A nitrogen cylinder that helps a robot's shoulder carry its load needs a pressure tube, charged to 74 bar and reaching 100 bar in use, with a burst disc at 150 bar. A cap and a rod gland screw into its two ends with M105 x 2 threads 21 mm long, their shoulders seat on the end faces 220 mm apart, and their O-rings seal in a 100 mm bore 34 to 39 mm in from each face. Measured from the cap's end, a guide band on the rod slides in the same bore between 70 and 167 mm; the cylinder swings between cheeks 120 mm apart in a workshop, and 800 are built a year.

Bore, threads and length follow from the cap, gland and rod, which leaves the wall and the way of making it. An outside diameter of 116 mm keeps 2 mm clear of each cheek and gives an 8 mm wall. At 150 bar the hoop stress is 15 × 50 / 8 = 94 MPa.

The weakest section lengthwise is the thread relief, 105.6 mm across. The gas pushes on the gland only round the 85 mm rod, so the tube is pulled with 33 kN at 150 bar, over 1,810 mm²: 18 MPa. Plain C45 tube carries both easily.

Both ends are open, so the bore is turned in one pass and stays straight for seals and guide band; a welded end would distort it. Behind each thread the bore narrows to 100 mm through a 3 mm taper, which leads the O-rings in past the thread. The clean bore runs from 29 to 191 mm, beyond the band's travel at both ends.

The model, in OpenSCAD:

```openscad
// Balancer barrel, along z. The origin is on the pin through the cap: the cap's end of the tube is at z = 44, the gland's at z = 264.

$fn = 192;

BARREL_D = 116;
BARREL_BORE = 100;
BARREL_THREAD = 105;
BARREL_ENDS = [44, 264];
THREAD_LONG = 21;
RELIEF = 5;
CHAMFER = 0.5;

BARREL_REAR = BARREL_ENDS[0];
BARREL_FRONT = BARREL_ENDS[1];

function reversed(points) = [for (i = [len(points) - 1 : -1 : 0]) points[i]];

// What a spigot screws into, from its mouth at z.
function socket(thread, land, z, way) =
    let (t = thread / 2, deep = THREAD_LONG + RELIEF)
    [for (c = [
        [t + CHAMFER, 0],
        [t, CHAMFER],
        [t, THREAD_LONG],
        [t + 0.3, THREAD_LONG],
        [t + 0.3, deep],
        [land / 2 + 0.8, deep],
        [land / 2, deep + 3]
    ]) [c[0], z + way * c[1]]];

// Half a section about z, through corners (r, z).
BARREL = concat(
    [
        [BARREL_D / 2 - CHAMFER, BARREL_REAR],
        [BARREL_D / 2, BARREL_REAR + CHAMFER],
        [BARREL_D / 2, BARREL_FRONT - CHAMFER],
        [BARREL_D / 2 - CHAMFER, BARREL_FRONT]
    ],
    socket(BARREL_THREAD, BARREL_BORE, BARREL_FRONT, -1),
    reversed(socket(BARREL_THREAD, BARREL_BORE, BARREL_REAR, 1))
);

module barrel() {
    rotate_extrude()
        polygon(BARREL);
}

barrel();
```
